- Job: join a gripper's hanging jaw to two ball-rail blocks. A second plate, on a parallel rail, guides the jaw; this one must accept 0.3 mm of sideways error.
- Datum: centre of the plane under the blocks; x across, y along the rail, z up.
- Blocks: 48 wide, 84 long, centred at y = ±48. Each has four M6 threads, 8 deep, on 35 x 35. The rail's underside is at z = 14.
- Jaw: its 10 mm edge lies at z = -10, centred on y = 0. M5 threads at x = 0 and ±22; 5 mm dowels at x = ±11 stand 8 mm proud.
- The jaw's rib sends an M5 screw up at y = -55, reaching 9 mm above z = -10. It is at x = -45 or +45, depending on the station; one shape must serve both.
- Loads: 265 N m about x; 4.4 kN pull on the rib's screw.
- 60 a year, indoors.

The plate must carry a large tipping moment without forcing its blocks sideways. I mill it from 6061-T6, 100 x 180 x 12 mm; 180 mm covers both blocks end to end.

A seat 2 mm deep and 49 mm wide leaves the blocks 0.5 mm each side. The M6 screws in 6.6 mm holes allow 0.3 mm, which sets the real float. The blocks find their place and are then tightened from below.

The jaw's screw heads are sunk into the plate, in the 12 mm gap between the blocks. This middle section is the weakest. It carries half the moment, 133 N m, on about 60 mm of net width and 10 mm of thickness: 133,000 / 1,000 mm³ = 133 MPa, which 6061-T6 bears.

M5 threads on both sides let one plate serve either station. They leave only 2.5 mm of metal to the edge, which I accept to avoid a second hand.

The model, in FreeCAD:

```python
"""Outer carriage plate."""

import FreeCAD as App
import Part
from FreeCAD import Vector

UP = Vector(0, 0, 1)
DOWN = Vector(0, 0, -1)
SIDES = (-1, 1)
CLEARANCE = {4: 4.5, 5: 5.5, 6: 6.6, 8: 9, 10: 11}
COUNTERBORE = {4: 8, 5: 10, 6: 11, 8: 15, 10: 18}
SINK = {4: 5, 5: 5.4, 6: 6.4, 8: 8.4, 10: 10.4}
LEAD_IN = 0.5
DOWEL_D = 5
REAM_STOCK = 0.2
REAM_RUN_OUT = 1
DOWEL_SLIP = 5.03
STATION_X = 210
RAIL_X = (111, 331)  # from the middle of the base
JAW_Y = -135
PLATE_T = 10
SEAT_DEPTH = 2
BLOCK_W = 48
BLOCK_PITCH = 35
BLOCK_Y = 48  # two blocks a rail, the rear one
BLOCK_SCREWS = [(a * BLOCK_PITCH / 2, b * BLOCK_PITCH / 2) for a in SIDES for b in SIDES]
SEAT_FLOAT = 0.5
OUTER_SEAT = (-BLOCK_W / 2 - SEAT_FLOAT, BLOCK_W / 2 + SEAT_FLOAT)
CARRIAGE_W, CARRIAGE_R = 100, 2
CARRIAGE_L = 180
CARRIAGE_Y = JAW_Y + PLATE_T / 2
JAW_SCREW_PITCH = 22
CARRIAGE_BLOCK_SCREWS = [Vector(x, s * BLOCK_Y + y, -PLATE_T) for s in SIDES for x, y in BLOCK_SCREWS]
CARRIAGE_JAW_SCREWS = [Vector(k * JAW_SCREW_PITCH, 0, 0) for k in (-1, 0, 1)]
CARRIAGE_DOWELS = [Vector(s * JAW_SCREW_PITCH / 2, 0, -PLATE_T) for s in SIDES]
HINGE_X = 76
RIB_SCREW_Y = -50
OUTER_RIB_HOLES = [Vector(s * (abs(RAIL_X[1] - STATION_X) - HINGE_X), JAW_Y + RIB_SCREW_Y - CARRIAGE_Y, -PLATE_T) for s in SIDES]  # serve either station


def drilled(shape, points, normal, d, depth):
    for p in points:
        shape = shape.cut(Part.makeCylinder(d / 2, depth, p, -normal))
    return shape


def counterbored(shape, points, normal, thread, depth):
    shape = drilled(shape, points, normal, CLEARANCE[thread], depth)
    return drilled(shape, points, normal, COUNTERBORE[thread], SINK[thread])


def lead_in(shape, points, normal, d, size=LEAD_IN):
    for p in points:
        shape = shape.cut(Part.makeCone(d / 2 + size, d / 2, size, p, -normal))
    return shape


def dowel_holes(shape, points, normal, depth, d=DOWEL_SLIP, run_out=REAM_RUN_OUT):
    """Reamed; a machine reamer leaves the drill's last millimetre."""
    shape = drilled(shape, points, normal, d, depth)
    shape = drilled(shape, points, normal, DOWEL_D - REAM_STOCK, depth + run_out)
    return lead_in(shape, points, normal, d)


def guide_seat(shape, walls, floor, way, length):
    """A groove along y between two walls, with a lead-in; it opens upward if way is 1, and downward if it is -1."""
    (a, b), mouth = walls, floor + way * SEAT_DEPTH
    throat = mouth - way * LEAD_IN
    section = [(a, floor), (b, floor), (b, throat), (b + LEAD_IN, mouth), (a - LEAD_IN, mouth), (a, throat), (a, floor)]
    outline = Part.makePolygon([Vector(x, -length / 2, z) for x, z in section])
    return shape.cut(Part.Face(outline).extrude(Vector(0, length, 0)))


def carriage_plate(walls, rib_holes):
    thickness = PLATE_T + SEAT_DEPTH
    plate = Part.makeBox(CARRIAGE_W, CARRIAGE_L, thickness, Vector(-CARRIAGE_W / 2, -CARRIAGE_L / 2, -PLATE_T))
    corners = [e for e in plate.Edges if abs(e.Length - thickness) < 1e-6]
    plate = plate.makeFillet(CARRIAGE_R, corners)
    plate = guide_seat(plate, walls, 0, 1, CARRIAGE_L)
    plate = counterbored(plate, CARRIAGE_BLOCK_SCREWS, DOWN, 6, PLATE_T)
    plate = counterbored(plate, CARRIAGE_JAW_SCREWS, UP, 5, PLATE_T)
    plate = drilled(plate, CARRIAGE_JAW_SCREWS_BELOW, DOWN, COUNTERBORE[5], SEAT_DEPTH) if False else drilled(plate, CARRIAGE_JAW_SCREWS, DOWN, COUNTERBORE[5], SEAT_DEPTH)
    plate = dowel_holes(plate, CARRIAGE_DOWELS, DOWN, PLATE_T)
    plate = drilled(plate, rib_holes, DOWN, 5, PLATE_T + SEAT_DEPTH)
    return plate.removeSplitter()


result = carriage_plate(OUTER_SEAT, OUTER_RIB_HOLES)
Part.show(result)
```
